The border of a garden gate's mesh leaf is split at mid height. This piece is one half; the same piece turned over closes the border, end to end.

- Datum: the split line and the leaf's upright centre line.
- Centre lines: side runs 361 mm to each side, end run 625 mm from the split.
- 13 upright wires are welded across the end run. Cross wires are welded to the side runs at 42, 292 and 542 mm.
- A hinge plate lies flat on the front of one side run, 4 mm in front of its centre line, at 245 to 285 mm on one half and 297 to 337 mm on the other.
- Load: now and then 100 N downward on the leaf's free corner, 748 mm from the hinge axis.
- Outdoors, painted over after welding.
- 20,000 a year; cost matters.

The hinge plate's plane calls for a border 8 mm thick. Round rod of that size can be bent from coil in one go. So the half is a U of S355 rod with two bends and no joint of its own.

The bends have a 12 mm radius on the centre line, which is 8 mm inside, one rod diameter. Both corners use the same radius, so one tool bends them.

The ends meet on the straight side runs, 42 mm from the nearest cross wire, which leaves room for the torch. Each end has a 1.5 mm bevel, so that the butt weld reaches into the rod instead of lying on its skin.

The mesh shares the corner load. I estimate about 140 MPa in the rod, to be confirmed on a loaded leaf.

The part in CadQuery (millimetres):

```python
"""Leaf frame. One half of the frame, a U."""

import cadquery as cq

LEAF_W = 722
LEAF_H = 1250
ROD_D, ROD_BEND_R = 8, 12
SEAM_BEVEL = 1.5  # the frame's two halves are butt welded at mid height

x, z = LEAF_W / 2, LEAF_H / 2

path = (
    cq.Workplane("XZ")
    .moveTo(x, 0)
    .lineTo(x, z - ROD_BEND_R)
    .tangentArcPoint((x - ROD_BEND_R, z), relative=False)
    .lineTo(-x + ROD_BEND_R, z)
    .tangentArcPoint((-x, z - ROD_BEND_R), relative=False)
    .lineTo(-x, 0)
)

rod = (
    cq.Workplane("XY", origin=(x, 0, 0))
    .circle(ROD_D / 2)
    .sweep(path)
    .faces("<Z")
    .edges()
    .chamfer(SEAM_BEVEL)
)

result = rod
```
